A tracked robot's front road wheel turns on a stub axle that needs a firm seat on the hull's 5 mm aluminium side plate. From the axle's centre, rearward and upward, the side plate has 9 mm holes for M8 screws at (-13, 115), (73, 124) and (105, 35) mm, and one at (139, 76) for the screw of a lashing stud. The axle has a 56 mm flange with a pilot 19.9 mm across and 5 long, and six M5 screws on a 42 mm circle. The wheel's middle runs 45 mm outside the side plate. Take 1.5 kN upward there, half of a 100 kg robot times three for a drop off a kerb. Wet and muddy; 60 a year, and one shape should serve both sides.

The wheel's load bends the seat outward: 1.5 kN at 45 mm is 67 N m. A flat 6 mm plate of 6061-T6 takes this if it is wide where it leaves the axle. Just above the flange mine is about 170 mm wide. Even if only half of that works, the stress is 67,000 / (85 x 36 / 6) = 131 MPa, about half of yield.

The outline is a band drawn round the axle's seat and the four hull holes, with 34 mm round the axle and 14 mm corner radii above. Laser cutting gives that shape at no extra cost. The 20 mm pilot hole is reamed, because it locates the axle and carries the shear. The six M5 threads are in the plate itself, so no nuts are needed behind the flange. With plain through holes and no countersinks, the plate can be turned over for the other side.

CAD program (CadQuery, mm):

```python
"""Wheel carrier. X runs rearward and Y upward; the axle's centre lies at ROAD, (-135, 100), not at the origin."""

import math
import cadquery as cq

LEG_R = 38
CARCASS = 8
CLEAT_H = 10
WHEEL_R = 82
AXLE_Z = WHEEL_R + CARCASS + CLEAT_H
ROAD = (-135, AXLE_Z)
CARRIER_T = 6
ROAD_PCD = 42
FLANGE_SCREWS = 6
CARRIER_SCREWS, STUD = [(-148, 215), (-62, 224), (-30, 135)], (4, 176)
CLEAR = {3: 3.4, 4: 4.5, 5: 5.5, 6: 6.6, 8: 9, 10: 11}


def polar(r, degrees):
    return r * math.cos(math.radians(degrees)), r * math.sin(math.radians(degrees))


def circle_of(pcd, count, first=45):
    return [polar(pcd / 2, first + k * 360 / count) for k in range(count)]


def tangents(circles):
    """For circles (x, y, r), listed anticlockwise: the outward normal's angle and the two ends of each straight run round them."""
    runs = []
    for (ax, ay, ar), (bx, by, br) in zip(circles, circles[1:] + circles[:1]):
        span = math.hypot(bx - ax, by - ay)
        normal = math.degrees(math.atan2(by - ay, bx - ax) - math.acos((ar - br) / span))
        nx, ny = polar(1, normal)
        runs.append((normal, (ax + nx * ar, ay + ny * ar), (bx + nx * br, by + ny * br)))
    return runs


def band(circles):
    """The outline of a band drawn tight round the circles."""
    runs = tangents(circles)
    outline = cq.Workplane("XY").moveTo(*runs[0][1])
    for (normal, _, end), (following, start, _), (x, y, r) in zip(runs, runs[1:] + runs[:1], circles[1:] + circles[:1]):
        dx, dy = polar(r, normal + (following - normal) % 360 / 2)
        outline = outline.lineTo(*end).threePointArc((x + dx, y + dy), start)
    return outline.close()


plate = (
    band([(*ROAD, LEG_R - 4), (12, 150, 14), (12, 205, 14), (-55, 232, 14), (-155, 232, 14)])
    .extrude(CARRIER_T)
    .faces(">Z")
    .workplane(origin=(0, 0, 0))
    .pushPoints([ROAD])
    .hole(20)
    .pushPoints([(ROAD[0] + y, ROAD[1] + z) for y, z in circle_of(ROAD_PCD, FLANGE_SCREWS, 0)])
    .hole(5)
    .pushPoints(CARRIER_SCREWS + [STUD])
    .hole(CLEAR[8])
)

result = plate
```
